- Holds the outer ring of a small ball bearing on a slim spindle and passes the spindle's whirl on to a rubber ring, which damps it. The whirl peaks near 580 rpm in every run-up; the spindle goes on to 150,000 rpm.
- Datum: the spindle axis and the bearing's lower face.
- Bearing: 4 × 9 × 4 mm. Its outer ring begins at 7.4 mm diameter. It must not be pressed in, as that would mark the races.
- Rubber ring: 11 × 2 mm, the only support.
- Around it: an aluminium seat of 14.4 mm bore, with a ceiling at height 5.5 mm.
- Free sideways movement: at least 0.4 mm each way.
- Vacuum; no liquid lubricant.
- 400 a year.

This is a carrier that must float, so everything follows from the gaps around it. It is turned and bored in one chucking from phosphor bronze, which keeps bearing seat and groove concentric. Bronze also rubs on the aluminium seat without seizing if a hard whirl uses up the play.

The outside is 13.4 mm, which leaves 0.5 mm all round in the seat. The length is 5 mm, 0.5 mm under the ceiling. A groove 2.6 mm wide with an 11 mm floor holds the rubber ring; between that floor and the seat it has 1.7 mm, so it is squeezed by 15% and carries the bush without touching metal.

The bearing's bore is 9.02 mm and 4 mm deep. The 0.02 mm is room for retaining compound in place of a press fit. Above it a lip, open to 7.4 mm, stops the outer ring only, and the inner ring and spindle turn free. About 1 mm of bronze remains between bearing and groove.

CAD program (CadQuery, mm):

```python
"""Damper bush."""

import cadquery as cq

GAP = 0.5
SPINDLE_D = 4
DAMPER = (SPINDLE_D, 9, 4)
BUSH_L = 5
BUSH_SEAL = (11, 2)
GLUE_GAP = 0.02

BUSH_SEAT_R = BUSH_SEAL[0] / 2 + 0.85 * BUSH_SEAL[1]
BUSH_R, BUSH_GROOVE = BUSH_SEAT_R - GAP, (BUSH_L / 2 - 1.3, BUSH_L / 2 + 1.3)
BUSH_BORE = [((DAMPER[1] + GLUE_GAP) / 2, 0), ((DAMPER[1] + GLUE_GAP) / 2, DAMPER[2]), (3.7, DAMPER[2]), (3.7, BUSH_L)]

groove = (
    cq.Workplane("XY", origin=(0, 0, BUSH_GROOVE[0]))
    .circle(BUSH_R)
    .circle(BUSH_SEAL[0] / 2)
    .extrude(BUSH_GROOVE[1] - BUSH_GROOVE[0])
)

result = (
    cq.Workplane("XZ")
    .polyline([*BUSH_BORE, (BUSH_R, BUSH_L), (BUSH_R, 0)])
    .close()
    .revolve(360, (0, 0, 0), (0, 1, 0))
    .cut(groove)
)
```
